Design the outer skin of a roof lid that covers a delivery cart's cargo room. Depths are from the roof's top, widths from the centre line, lengths from the rear edge of the fixed roof ahead.

- The fixed roof's outline, which the lid must continue: flat to 202 mm out, then 6.5 mm down at 222, 27.5 mm down at 242 and 50 mm down at 250.
- The cart's back is 512 mm behind that edge.
- Doors and back panel end 51.5 mm down. Gaps all round are 3 mm.
- A metal inner panel with hinges and the lock's striker is bonded inside, 4.5 mm down.
- A finger recess, 114 mm wide, is bonded behind the rear edge. Its opening reaches 37 mm down from the top at its upper side.
- Fingers lift the rear edge with up to 100 N.
- Rain must run off; sun; painted.
- 100 a year.

The sides curve and the back turns down, so bent sheet won't do. A moulding tool this size is too dear for 100 a year. I vacuum-form 3 mm ASA over a raised tool and rout the edges. ASA stands sun, and 3 mm leaves 1.5 mm for a foam bond to the inner panel.

The section follows the fixed roof and is trimmed 48.5 mm down, which gives the 3 mm gap above the doors. The lid is 509 mm long. The front has no wall, so it meets the fixed roof edge to edge. The back has one, which closes the lid and stiffens the edge that fingers pull.

That wall leans 3° so the lid comes off the tool. The sides lean more by their own curve. A 5 mm radius rounds the rear edge.

A notch 114 mm wide with 10 mm corners is routed in the back wall, from its lower edge to 37 mm below the top, and opens the finger recess.

The part in CadQuery (millimetres):

```python
"""Lid. x = 0 is the centre line, z = 724 the roof's top and y = -186 the rear edge of the fixed roof; y points to the cart's back."""

import math
import cadquery as cq

BODY_X = 250
MIDDLE_X = 202
ROOF_Z = 724
BACK_Y = 326
RIM_SWEEP = (4, 78)  # degrees of the quarter ellipse that rounds the roof's sides
SKIN = 3
GAP = 3
SEAM_Y = -184.5
SEAM_Z = 674
GRIP_W = 114
GRIP_H = 26
GRIP_R = 10
LID_EDGE = 5
DRAFT = 3  # degrees by which the lid's back leans, to leave the forming tool


def rim_rows(wall=0, count=8):
    """Points of the roof's rounded side, from the flat top outward: x, share of the drop from ROOF_Z to SEAM_Z, and how far the wall sets the point lower."""
    first, last = (math.radians(a) for a in RIM_SWEEP)
    deep, wide = (BODY_X - MIDDLE_X) / (math.sin(last) - math.sin(first)), (ROOF_Z - SEAM_Z) / (math.cos(first) - math.cos(last))
    rows = []
    for t in (first + (last - first) * k / (count - 1) for k in range(count)):
        normal = cq.Vector(wide * math.sin(t), deep * math.cos(t)).normalized() * wall
        rows.append((MIDDLE_X + deep * (math.sin(t) - math.sin(first)) - normal.x, (math.cos(first) - math.cos(t)) * wide / (ROOF_Z - SEAM_Z), normal.y))
    return rows


def roof(wall=0, front=SEAM_Y + GAP / 2, skirt=0):
    """The lid as one solid, or the room inside a wall, carried down by skirt."""
    curve = [(x, ROOF_Z - (ROOF_Z - SEAM_Z) * share - inset) for x, share, inset in rim_rows(wall)]
    foot = (curve[-1][0] + 0.2 * (curve[-1][1] - SEAM_Z + skirt + 1), SEAM_Z - skirt - 1)
    back = [(BACK_Y - wall + (SEAM_Z - z) * math.tan(math.radians(DRAFT)), z) for z in (foot[1], ROOF_Z + 1)]
    behind = (
        cq.Workplane("YZ")
        .polyline([*back, (400, back[1][1]), (400, back[0][1])])
        .close()
        .extrude(300, both=True)
    )
    return (
        cq.Workplane("XZ", origin=(0, front, 0))
        .moveTo(0, curve[0][1])
        .lineTo(*curve[0])
        .spline(curve[1:], includeCurrent=True)
        .lineTo(*foot)
        .lineTo(0, foot[1])
        .mirrorY()
        .extrude(front - BACK_Y - 10)
        .cut(behind)
        .faces(">Y")
        .edges("not <Z")
        .fillet(LID_EDGE - wall)
    )


def make_lid():
    below = cq.Workplane("XY", origin=(0, 0, SEAM_Z + GAP / 2)).rect(600, 800).extrude(-10)
    grip = (
        cq.Workplane("XZ", origin=(0, BACK_Y + 1, SEAM_Z - GRIP_H / 4))
        .rect(GRIP_W, GRIP_H * 1.5)
        .extrude(9)
        .edges("|Y")
        .fillet(GRIP_R)
    )
    return roof().cut(roof(SKIN, SEAM_Y, 2)).cut(below).cut(grip)


result = make_lid()
```
